Inside the plastic lid of a delivery robot, something stiff must join the two hinges to the link that lifts the lid. Positions are from the lid's middle (x) and forward from the hinge axis: the hinge leaves have M4 threads at x = ±70.8, 36 and 49 mm forward; the link's lug has M4 threads at x = 46, 40 and 54 mm forward, and its pull acts at about x = 38; a cable grommet for a 20 mm hole sits at x = −24, 41 mm forward. Leaves and lug lie under the lid's 2.5 mm floor, whose ribs and lamps leave a space within x = ±84, from 20 to 128 mm forward. If someone forces the lid, the link pushes with up to 690 N. One per robot, 250 a year.

The push acts between the hinges like a load on a beam 141.6 mm long: 690 × 108.8 × 32.8 / 141.6 = 17.4 N m. A flat plate is the simplest beam here, because the screws of leaves and lug pass straight down through it and the lid's floor.

I choose aluminium 5052, 4.76 mm thick, 160 × 103 mm. With two screw holes taken off the width, the stress is 17,400 / 355 = 49 MPa if the whole width works. A 2.28 mm sheet would reach about 214 MPa and bend for good.

The depth of 103 mm also spreads the load over the plastic floor. Near the front edge, two clinched M4 nuts at x = ±70 take screws from below, so the plate can't lift off the floor there.

A 27 mm hole gives the grommet's rim room. The plate is laser cut and tumbled, with no bends and no coating, since it sits inside the lid.

CAD program (OpenSCAD, mm):

```openscad
/*
Hinge plate, drawn where it sits in the robot with its lid shut.

The hinge axis lies at y = 239 and forward is -y, so a place 49 mm forward of the axis has y = 190.
+x is the robot's left; z is the height above the ground, and the top of the lid's floor is at z = 477.
*/

$fn = 96;
eps = 0.01;

PLATE = 4.76;
CLEAR_4 = 4.5;  // clearance hole for an M4 screw
CLINCH_4 = 5.4;  // hole for an M4 self-clinching nut
BAND_Z = 477;
HINGE_X = 65;
HINGE_W = 9.53;
LEAF_SCREWS = [190, 203];
LINK_X = 35;
PLATE_FRONT = 114;
LINER_SCREWS = [[-70, 124], [70, 124]];
LUG_SCREWS = [for (y = [185, 199]) [LINK_X + 11, y]];
LOOM_AT = [-24, 198];
LOOM_HOLE = 20;

leaf_screws = [for (s = [-1, 1], y = LEAF_SCREWS) [s * (HINGE_X + HINGE_W / 2 + 1), y]];

module rect(u0, u1, v0, v1, r) {
    offset(r = r) offset(delta = -r)
        translate([u0, v0]) square([u1 - u0, v1 - v0]);
}

module holes(spots, d) {
    for (p = spots)
        translate([p[0], p[1], BAND_Z - eps]) cylinder(d = d, h = PLATE + 2 * eps);
}

difference() {
    translate([0, 0, BAND_Z]) linear_extrude(PLATE)
        rect(-80, 80, PLATE_FRONT, 217, 5);
    holes(concat(leaf_screws, LUG_SCREWS), CLEAR_4);
    holes(LINER_SCREWS, CLINCH_4);
    holes([LOOM_AT], LOOM_HOLE + 2 * 3.5);
}
```
